This link joins the right elbow of a toy arm to its claw, and turns 90° to close it. An upper link works beside it.

Datum: elbow axis. L runs along the link, X across it (forward positive), D below the arm's mid-plane.
- Elbow plate: bore 7.3, outer face at D 11.6.
- Driving pinion, on the mid-plane: face at D 3, slot 4.6 wide with its ends on Ø6.8, in line with the link; 72 N mm.
- Idler: 12 teeth, module 1, 20°, at X 9.9, L −5.8, D 11.9–14.7, with a gap facing the elbow axis when open.
- Claw: bore 4.7 at L 60, face at D 8.
- Upper link: its joint face lies 8 mm above the mid-plane at X −9, L 52.
- The neighbouring front link leaves 7.9 forward, but only 5 where its root passes at L 20, and from L 58 it narrows to 3.6 at L 65.

A knock on the claw pulls along the link with 65 N. 50,000 a year.

The link carries little torque but long pulls, so I make it an open ABS channel with thin walls and a window through its broad middle.

- **Root:** a 7 mm shaft runs in the elbow plate. At its tip two flats, 4.5 mm apart, enter the pinion and time the link. An 11-tooth wheel of module 1 suits the idler, with a tooth pointing at it.
- **Claw end:** a hollow 4.4 mm pin reaches 4 mm into the bore. 65 N, 2.3 mm from its root, gives about 20 MPa.
- **Joint:** a post at X −9, L 52 crosses the mid-plane to meet the upper link. A 2.3 mm screw, sunk deep inside it, draws the pair together over elbow and claw, so neither pin needs a clip.
- **Outline:** 5.3 mm forward of the axis, 4.3 mm beside the front link's root, with a round corner at the end that clears the front link.

The back steps from D 26 at the root to D 18 at the claw. The parting follows the channel's lower edge.

The part in CadQuery (millimetres):

```python
"""Right rear link bottom. Its origin is the elbow axis on the mid-plane; L runs along -Y and D along -Z."""

import math
import cadquery as cq

DRAFT = 1
FIT_DRAFT = 0.6  # ribs, bores and running faces
THROUGH, SUNK = 2.6, 4.9
SUNK_BOSS = 7.2
SUNK_FLOOR = 2
MODULE, PRESSURE, BACKLASH = 1, 20, 0.12
ROOT_TEETH = 11
REAR_ROOT, FRONT_ROOT = (13, 102), (32, 89)
REAR_SHAFT = 7
KEY_W = 4.4
LINK_L, LINK_ANGLE = 60, 4
GEAR_Z, LINK_HIGH, LINK_LOW, LINK_DEEP, LINK_JOIN = (11.9, 14.7), 26, 18, 6, 8
ROOT_D, END_PIN, TRUSS_HIGH = 13.2, 4.4, 8
REAR_LINK = [(-4.5, 0), (5.3, 0), (5.3, 10, 3), (4.3, 15, 3), (4.3, 24, 3), (5.3, 28, 3), (5.3, 65.3, 5), (-4.5, 65.3, 4), (-9.5, 57, 5), (-11.5, 40, 8),
             (-14, 27, 2.5), (-4.5, 13, 5)]
REAR_WINDOW = [(0.6, 17.5, 0.6), (0.6, 54, 1.5), (-4, 54, 1.5), (-5.6, 40, 8), (-7.8, 28.5, 2)]
REAR_SLOPE = (31, 48)
REAR_BOSS = (-9, 52)


def polar(r, angle):
    return (r * math.cos(math.radians(angle)), r * math.sin(math.radians(angle)))


def outline(points, z, inset=0):
    """A wire at height z from corners (x, y) or (x, y, radius), moved inwards by inset."""
    ring = list(points)
    if sum(a[0] * b[1] - a[1] * b[0] for a, b in zip(ring, ring[1:] + ring[:1])) < 0:
        ring.reverse()
    turns = []
    for before, here, after in zip(ring[-1:] + ring[:-1], ring, ring[1:] + ring[:1]):
        p, radius = cq.Vector(here[0], here[1], z), here[2] if len(here) > 2 else 0
        a, b = cq.Vector(before[0], before[1], z) - p, cq.Vector(after[0], after[1], z) - p
        half = a.getAngle(b) / 2
        run = min(radius / math.tan(half), *(v.Length * (0.48 if len(o) > 2 and o[2] else 0.9) for v, o in ((a, before), (b, after))))
        a, b = a.normalized(), b.normalized()
        n, m = cq.Vector(a.y, -a.x, 0), cq.Vector(-b.y, b.x, 0)  # inward normals of the two sides
        if run > 0.01:
            middle = p + (a + b).normalized() * (run * (1 - math.sin(half)) / math.cos(half))
            turns.append([p + a * run + n * inset, middle + (n + m).normalized() * inset, p + b * run + m * inset])
        else:
            turns.append([p + (n + m) * (inset / (1 + n.dot(m)))])
    edges = []
    for here, after in zip(turns, turns[1:] + turns[:1]):
        if len(here) == 3:
            edges.append(cq.Edge.makeThreePointArc(*here))
        edges.append(cq.Edge.makeLine(here[-1], after[0]))
    return cq.Wire.assembleEdges(edges)


def rect(x0, x1, y0, y1, radius=0):
    return [(x0, y0, radius), (x1, y0, radius), (x1, y1, radius), (x0, y1, radius)]


def stroke(points, width, radius=0):
    """A band of even width along a bent line."""
    edges = ([], [])
    ways = []
    for a, b in zip(points, points[1:]):
        length = math.hypot(b[0] - a[0], b[1] - a[1])
        ways.append(((b[0] - a[0]) / length, (b[1] - a[1]) / length))
    for p, u, v in zip(points, ways[:1] + ways, ways + ways[-1:]):
        reach = width / 2 / (1 + u[0] * v[0] + u[1] * v[1])
        x, y = -(u[1] + v[1]) * reach, (u[0] + v[0]) * reach
        bend = u[0] * v[1] - v[0] * u[1]
        for edge, way in zip(edges, (1, -1)):
            edge.append((p[0] + x * way, p[1] + y * way, max(radius - way * math.copysign(width / 2, bend), 0) if radius and bend else 0))
    return edges[0] + edges[1][::-1]


def gear(teeth, first, z, inset=0):
    """The wire of an involute spur gear with a tooth at the bearing first, moved inwards by inset."""
    pitch_r, angle, step = teeth * MODULE / 2, math.radians(PRESSURE), 360 / teeth
    base, tip, root = pitch_r * math.cos(angle), pitch_r + 0.9 * MODULE - inset, pitch_r - 1.2 * MODULE - inset
    thick = MODULE * math.pi / 2 - BACKLASH
    involute = lambda r: math.tan(math.acos(base / r)) - math.acos(base / r)
    half = lambda r: math.degrees(thick / (2 * pitch_r) + involute(pitch_r) - involute(r) - math.asin(inset / base))
    foot = half(base) + math.degrees(math.asin(inset / base) - math.asin(inset / root))
    point = lambda r, a: cq.Vector(*polar(r, a), z)
    flank = lambda at, way: [point(r, at + way * half(r)) for r in (base, (base + tip) / 2, tip)]
    edges = []
    for at in (first + step * k for k in range(teeth)):
        rising, falling, following = flank(at, -1), flank(at, 1), flank(at + step, -1)
        edges += [cq.Edge.makeThreePointArc(*rising), cq.Edge.makeLine(rising[2], falling[2]), cq.Edge.makeThreePointArc(*falling[::-1])]
        floor = [falling[0], point(root, at + foot), point(root, at + step - foot), following[0]]
        edges += [cq.Edge.makeLine(a, b) for a, b in zip(floor, floor[1:])]
    return cq.Wire.assembleEdges(edges)


def slab(plan, z0, z1, lean=DRAFT):
    """A plan raised from z0, where it is true, to z1, with its sides drafted by lean."""
    inset = abs(z1 - z0) * math.tan(math.radians(lean))
    return cq.Workplane(obj=cq.Solid.makeLoft([outline(plan, z0), outline(plan, z1, inset)], True))


def peg(centre, d, z0, z1, lean=FIT_DRAFT):
    """A round boss or bore of diameter d at z0, drafted by lean towards z1."""
    far = d / 2 - abs(z1 - z0) * math.tan(math.radians(lean))
    profile = [(0, z0), (d / 2, z0), (far, z1), (0, z1)]
    return cq.Workplane("XZ").polyline(profile).close().revolve(360, (0, 0), (0, 1)).translate((*centre, 0))


def under_crown(less):
    """What lies so far under a link's cranked back."""
    start, end = REAR_SLOPE
    return (
        cq.Workplane("YZ")
        .workplane(offset=-40)
        .polyline([(-30, 0), (-30, LINK_HIGH - less), (start, LINK_HIGH - less), (end, LINK_LOW - less), (90, LINK_LOW - less), (90, 0)])
        .close()
        .extrude(80)
        .edges("|X")
        .filter(lambda e: 0 < e.Center().y < 80)
        .fillet(8)
    )


ROOT_LINE = math.degrees(math.atan2(FRONT_ROOT[1] - REAR_ROOT[1], FRONT_ROOT[0] - REAR_ROOT[0]))

joint, low, high = REAR_BOSS, LINK_LOW - LINK_DEEP, LINK_HIGH - LINK_DEEP
root, end = (0, 0), (0, LINK_L)
channels = [stroke([(0, 7.8), (-1.4, 14.6), (-10.9, 27.8), (-8.6, 40), (-7.9, 46.5)], 2.8, 2), rect(2.1, 3.7, 29, 55),
            [(-8, 56.8), (-3, 55.6), (-3.9, 58.6), (-3.9, 63)]]

link = (
    slab(REAR_LINK, low - 1, LINK_HIGH + 1, FIT_DRAFT)
    .cut(slab(REAR_WINDOW, low - 1, LINK_HIGH + 1, -FIT_DRAFT))
    .intersect(under_crown(0))
)
top = [e for f in link.faces().vals() if f.normalAt().z > 0.5 for e in f.Edges()]
rim = [e for e in top if sum(e.isSame(o) for o in top) == 1 and e.Center().y > 0.5]
link = link.newObject(rim).fillet(0.9)

# flank round the screw
flank = slab(rect(joint[0] - 4.4, joint[0] + 3, joint[1] - 9, joint[1] + 4.4, 3.4), low - 1, LINK_LOW - 2.5, 5)
link = link.union(flank.faces(">Z").edges().fillet(1))

link = link.cut(under_crown(LINK_DEEP))
for channel in channels:
    link = link.cut(slab(channel, low - 1, LINK_HIGH, FIT_DRAFT).intersect(under_crown(1.7)))

# root, with its gear and shaft
link = link.union(peg(root, ROOT_D, high, LINK_HIGH + 0.4).faces(">Z").edges().fillet(0.7))
link = link.union(peg(root, ROOT_D, high, GEAR_Z[1], DRAFT))
gear_inset = (GEAR_Z[1] - GEAR_Z[0]) * math.tan(math.radians(FIT_DRAFT))
gear_wires = [gear(ROOT_TEETH, ROOT_LINE + LINK_ANGLE, GEAR_Z[1]), gear(ROOT_TEETH, ROOT_LINE + LINK_ANGLE, GEAR_Z[0], gear_inset)]
link = link.union(cq.Workplane(obj=cq.Solid.makeLoft(gear_wires, True)))
link = link.union(peg(root, REAR_SHAFT, GEAR_Z[0], 3.1))

# two flats, which time the rear links to the pinion
play = 0.08
key = peg(root, REAR_SHAFT - 0.4 + play, 3.1, 0.2, DRAFT).intersect(
    slab(rect(-(KEY_W + play) / 2, (KEY_W + play) / 2, -5, 5), 3.1, 0.2)
)
link = link.union(key.faces("<Z").edges().chamfer(0.3))

# spokes in the root's cap
cap_ring = peg(root, 10, LINK_HIGH + 1, GEAR_Z[1] + 1.5).cut(peg(root, 4.8, LINK_HIGH + 1, GEAR_Z[1] + 1.5, -FIT_DRAFT))
for angle in range(45, 360, 90):
    wedge = [(0, 0), polar(10, angle - 31), polar(10, angle + 31)]
    link = link.cut(cap_ring.intersect(slab(wedge, LINK_HIGH + 1, GEAR_Z[1] + 1.5, FIT_DRAFT)))
link = link.cut(peg(root, 2.4, 0, GEAR_Z[0] + 1))
link = link.cut(peg(root, 2.2, LINK_HIGH + 1, GEAR_Z[1]))

# end pin
link = link.union(peg(end, 7, low, TRUSS_HIGH + 0.3))
link = link.union(peg(end, 6, LINK_LOW - 1, LINK_LOW + 0.8, 0).faces(">Z").edges().fillet(0.6))
link = link.union(peg(end, END_PIN, TRUSS_HIGH + 0.3, 4).faces("<Z").edges().chamfer(0.4))
link = link.cut(peg(end, 2.4, 4, LINK_LOW - 1))

# screw boss
link = link.union(peg(joint, SUNK_BOSS + 0.1, low + 0.6, -LINK_JOIN, 0.55))
link = link.cut(peg(joint, THROUGH, -LINK_JOIN, SUNK_FLOOR - LINK_JOIN, 0))
link = link.cut(peg(joint, SUNK, SUNK_FLOOR - LINK_JOIN, 30, -FIT_DRAFT))

# the left top piece turned into the right bottom one
result = link.rotate((0, 0, 0), (1, 0, 0), 180)
```
